The hollow grip of a tap's lever needs a closed and pleasant end. The grip's top face is the datum. It is 18 mm across with its edge rounded by 1.5 mm, and an M10x1 thread goes 13.6 mm down from it, into a hollow 9 mm wide. Palms push on this piece and cloths catch it, but it carries no working load. Soapy water must not find an easy way into the hollow. The finish has to match polished chrome in a traditional style, and the piece must not work loose over years of use. 20,000 a year, one for each tap.

The cap has to sit flat on the grip, so its head must stay inside the face's rounded edge. The flat there is 15 mm across, and I make the head 14.5.

It is turned from CW617N bar, threaded first, then held by its thread in a bush while the dome is cut, so the visible side has no chuck marks. Chrome follows. The head is 5.5 mm high with a 2 mm crown, and its edges are rounded for the palm and the cloth.

The shank is 12 mm long, which leaves 1.6 mm of the grip's thread free below it, so the head always seats before the thread runs out. Under the head the thread is relieved to 8.7 mm for the same reason. Thread lock keeps the cap tight and helps to close the gap to water.

CAD program (FreeCAD, mm):

```python
"""End cap."""

import math

import FreeCAD as App
import Part
from FreeCAD import Vector

PITCH = {4: 0.7, 5: 0.8, 6: 1, 8: 1.25, 10: 1, 24: 1, 32: 1}    # by thread diameter; M10, M24 and M32 are fine
RUNOUT = 1.6                     # pitches: tapped past a screw's tip, drilled past the tap, and relieved before a shoulder
BEAD_R = 0.8
CAP_D = 14.5
CAP_H = 3.5
CAP_CROWN = 2
CAP_THREAD = 10
CAP_THREAD_L = 12


def edges_at(shape, z):
    """The edges that lie at height z."""
    return [e for e in shape.Edges if all(abs(v.Z - z) < 1e-6 for v in e.Vertexes)]


def threaded_end(d, shoulder, tip):
    """A male thread from a shoulder to its tip, with relief and chamfer."""
    way = 1 if tip > shoulder else -1
    relief = shoulder + RUNOUT * PITCH[d] * way
    axis = Vector(0, 0, way)
    neck = Part.makeCylinder(
        (d - 1.3 * PITCH[d]) / 2, abs(relief - shoulder), Vector(0, 0, shoulder), axis
    )
    thread = Part.makeCylinder(d / 2, abs(tip - relief), Vector(0, 0, relief), axis)
    thread = thread.makeChamfer(0.7 * PITCH[d], edges_at(thread, tip))
    return neck.fuse(thread)


def domed_barrel(d, z, height):
    """A cylinder up to z with a spherical crown on it."""
    half = math.atan2(height, d / 2)
    radius = ((d / 2) ** 2 + height**2) / (2 * height)
    middle = Vector(radius * math.sin(half), 0, z + height - radius * (1 - math.cos(half)))
    centre = Vector(0, 0, 0)
    corner = Vector(d / 2, 0, 0)
    rim = Vector(d / 2, 0, z)
    top = Vector(0, 0, z + height)
    profile = Part.Wire([
        Part.LineSegment(centre, corner).toShape(),
        Part.LineSegment(corner, rim).toShape(),
        Part.Arc(rim, middle, top).toShape(),
        Part.LineSegment(top, centre).toShape(),
    ])
    return Part.Face(profile).revolve(Vector(0, 0, 0), Vector(0, 0, 1), 360)


cap = domed_barrel(CAP_D, CAP_H, CAP_CROWN)
cap = cap.makeFillet(1.5, edges_at(cap, CAP_H))
cap = cap.makeFillet(BEAD_R, edges_at(cap, 0))
cap = cap.fuse(threaded_end(CAP_THREAD, 0, -CAP_THREAD_L))

result = cap
Part.show(result)
```
